We need the link between shoulder and elbow of a six-axis robot arm. Its two joint housings are alike and face each other, with the middles of their seams 292 mm apart on one line.

Each housing offers a socket: 105 mm bore, a ramp to a 104 mm land for a 1.5 mm O-ring, and a shoulder 11 mm beyond the seam's middle. Twelve radial M4 screws enter 0.25 mm from that middle, on the housing's side, at 15° and every 30°, down to radius 45.8. A 3.1 mm notch at 0° sets the angle; both notches lie on the same side, which keeps the joint axes parallel. At the seams, housings and bands are 116 mm across. Each band and its slide ring lie round the socket's lip, and need the room up to 5.5 mm from the middle on the link's side.

With the arm level the link carries 133 N m at the shoulder end and 60 at the elbow end, and up to 204 when the arm accelerates. Sag matters more than strength. Cables run inside, and hose straps go round the middle. Hands will touch it. 600 a year.

Sag decides, so material belongs far from the centre: a round tube, 90 mm across with a 4.5 mm wall. Holding the level arm, its ends tilt against each other by 96,500 × 292 ÷ (72,000 × 1.11 million) = 0.35 mrad. At 204 N m the stress is only 8 MPa.

The ends must grow to 116 mm to meet the housings. Machining that from solid would waste most of the bar, and welded collars would distort. A casting in A356 gives the flare in one piece, with no edges to catch a hand. A core keeps the wall even and leaves the cable room open from end to end.

Only the ends are machined. Each has a spigot of 104.94 mm with an O-ring groove in its slightly smaller nose. Its 91 mm throat leaves 7 mm of wall for the M4 threads. Both ends are the same, with their clocking pins in line.

CAD program (OpenSCAD, mm):

```openscad
// Upper arm.

$fn = 96;

UPPER_ARM = 432;
UPPER_D = 90;
UPPER_FLARE = 85;
UPPER_WALL = 4.5;
LEAD_IN = 0.5;
TIGHT = 0.02;

// Large seam
ring = 116;
width = 11;
bore = 105;
land = 104;
spigot = 104.94;
depth = 11;
gap = 0.5;
screws = 12;
m = 4;

O_GROOVE = 2;
O_DEPTH = 1.2;
O_LAND = 1.8;
NOSE_Z = -3;
PIN_D = 3;
reach = 70;

UPPER_L = UPPER_ARM - 2 * reach;  // between its two seams
UPPER_THROAT = 91;

o_ring_z = -depth + O_LAND + O_GROOVE / 2;
spigot_nose = land - (bore - spigot);
o_ring_root = land - 2 * O_DEPTH;
eps = 0.01;

// Points of the arc from a through b to c, bulging towards the axis.
function three_point_arc(a, b, c, n = 16) =
    let (
        u = b - a,
        v = c - a,
        d = 2 * (u[0] * v[1] - u[1] * v[0]),
        centre = a + [v[1] * (u * u) - u[1] * (v * v), u[0] * (v * v) - v[0] * (u * u)] / d,
        r = norm(a - centre),
        from = atan2(centre[1] - a[1], centre[0] - a[0]),
        to = atan2(centre[1] - c[1], centre[0] - c[0])
    )
    [for (i = [0:n]) let (t = from + (to - from) * i / n) centre - r * [cos(t), sin(t)]];

// From the spigot's end up over its O-ring groove to the step that carries the screws.
function spigot_outside() =
    let (r = spigot_nose / 2, root = o_ring_root / 2, z = o_ring_z)
    [
        [r - LEAD_IN, -depth], [r, -depth + LEAD_IN],
        [r, z - O_GROOVE / 2], [root, z - O_GROOVE / 2],
        [root, z + O_GROOVE / 2], [r, z + O_GROOVE / 2],
        [r, NOSE_Z], [spigot / 2, NOSE_Z]
    ];

// Start, middle and end of the arc by which the upper arm narrows from the seam to its tube.
function upper_flare(inset) =
    let (start = width / 2, drop = (ring - UPPER_D) / 2)
    [for (k = [1, 0.5, 0]) [UPPER_D / 2 + drop * pow(k, 2) - inset, UPPER_FLARE - (UPPER_FLARE - start) * k]];

// Tapped holes through a spigot's wall, and the reamed hole of the clocking pin.
module spigot_holes(inside) {
    length = (bore - inside) / 2 + 2;
    for (k = [0:screws - 1])
        rotate([0, 0, (k + 0.5) * 360 / screws])
            translate([inside / 2 - 1, 0, -gap / 2])
                rotate([0, 90, 0])
                    cylinder(r = m / 2, h = length);
    translate([inside / 2 - 1, 0, -gap / 2])
        rotate([0, 90, 0])
            cylinder(r = (PIN_D - TIGHT) / 2, h = length);
}

// The lower half of the upper arm, solid, from the end of its spigot to its middle.
module upper_half_skin() {
    flare = upper_flare(0);
    top = UPPER_L / 2 + eps;
    polygon(concat(
        [[0, -depth]],
        spigot_outside(),
        [[spigot / 2, width / 2]],
        three_point_arc(flare[0], flare[1], flare[2]),
        [[flare[2][0], top], [0, top]]
    ));
}

// The lower half of the core: the spigot's throat, then an even wall.
module upper_half_room(start_z) {
    flare = upper_flare(UPPER_WALL);
    start = flare[0];
    behind = [start[0] - 3.2, start[1] + 11];
    top = UPPER_L / 2 + 2 * eps;
    polygon(concat(
        [[-eps, start_z], [UPPER_THROAT / 2, start_z], [UPPER_THROAT / 2, start[1] + 3]],
        three_point_arc(behind, flare[1], flare[2]),
        [[flare[2][0], top], [-eps, top]]
    ));
}

module half_section() {
    difference() {
        upper_half_skin();
        upper_half_room(-depth - eps);
    }
}

difference() {
    rotate_extrude($fn = 192) {
        half_section();
        translate([0, UPPER_L]) mirror([0, 1]) half_section();  // the far end is the same
    }
    spigot_holes(UPPER_THROAT);
    translate([0, 0, UPPER_L]) rotate([180, 0, 0]) spigot_holes(UPPER_THROAT);
}
```
